Background: a quadcopter's video transmitter sits in an open bay between two plates, beside the rear propellers. It needs air and some shelter from knocks.

Datum: top of the bay's floor plate, under the unit's centre; mm.
- Unit: 30.5 wide, 32.5 long, 14.5 high, 28 g. M1.6 threads, 3.5 deep, are in its base on a 25.5 square.
- M1.6 × 6 screws come up through the 1.5 floor plate, which has a window 15 wide and 22 long under the unit's centre.
- The deck is 22 above the datum. Leads and antenna plugs need about 5 above the unit.
- On one side a USB port is 8.2 and a card slot 12 above the unit's base; the other side has cooling ribs.
- Propeller axes are 67.5 to each side and 33.5 behind, with a radius of 50.8, level with the bay.
- Four wires, 0.6 thick, run lengthwise beneath.
- 300 a year, no tooling.

The unit is bolted through a floor and sheltered by two side guards. For 300 a year without tooling this is printed in PA12 powder.

The floor is 2 mm thick. With the 1.5 mm plate it leaves 2.5 mm of each screw in the unit's 3.5 mm thread, and 5.5 mm free above the unit. It has a 19 × 22 mm opening for air and a groove 1 mm deep for the wires.

The guards are 21.7 mm high, 0.3 mm short of the deck. Low down they stand 0.3 mm off the case. Higher up they are printed to its exact width, so they lie against it and pass a side knock into the metal case. Windows of 18 × 11 mm uncover the port, the card slot and the ribs.

The guards stop 12.4 mm behind the centre. Their outer corner is then 54.9 mm from the propeller's axis, 4 mm clear of the blades.

The part in CadQuery (millimetres):

```python
"""Video cradle. Floor and two side guards, with windows for air and the USB socket; origin on top of the bay's floor plate, under the unit's centre."""

import cadquery as cq

M16 = 1.6
BAY_H = 22.0
VIDEO_PITCH = 25.5
PRINT_PLAY = 0.3  # between a printed fitting and what it holds or stands under
VIDEO_W = 30.5
VIDEO_L = 32.5
VIDEO_H = 14.5
CRADLE_FLOOR, CRADLE_WALL, CRADLE_WALL_END, CRADLE_WINDOW, CRADLE_WINDOW_Z = 2.0, 1.3, 12.4, (18.0, 11.0), 11.5
ON_FLOOR = (True, True, False)

inner, height = VIDEO_W + 2 * PRINT_PLAY, BAY_H - PRINT_PLAY
outer = inner + 2 * CRADLE_WALL

part = (
    cq.Workplane("XY")
    .box(outer, VIDEO_L, height, centered=ON_FLOOR)
    .edges("|Z").fillet(1)
    .faces("<Z").edges().chamfer(0.8)
)

floor = cq.Workplane("XY", origin=(0, 0, CRADLE_FLOOR))
part = part.cut(floor.box(inner, VIDEO_L, VIDEO_H / 2, centered=ON_FLOOR))
part = part.cut(floor.box(VIDEO_W, VIDEO_L, height, centered=ON_FLOOR))  # higher up the guards spring, and lie on the case, which takes a knock
part = part.cut(
    cq.Workplane("XY", origin=(0, CRADLE_WALL_END, CRADLE_FLOOR))
    .box(outer, VIDEO_L, height, centered=(True, False, False))
)  # the guards end 4 clear of the rear blades

window = (
    cq.Workplane("XY", origin=(0, 0, CRADLE_WINDOW_Z))
    .box(2 * outer, *CRADLE_WINDOW)
    .edges("|X").fillet(1.5)
)
part = part.cut(window)

air = cq.Workplane("XY").box(19, 22, CRADLE_FLOOR, centered=ON_FLOOR).edges("|Z").fillet(3)
part = part.cut(air)  # air to the underside
part = part.cut(cq.Workplane("XY").box(19, VIDEO_L, 1, centered=ON_FLOOR))  # way for the four wires beneath

holes = (
    cq.Workplane("XY")
    .rarray(VIDEO_PITCH, VIDEO_PITCH, 2, 2)
    .circle(M16 / 2 + PRINT_PLAY)
    .extrude(height)
)
result = part.cut(holes)
```
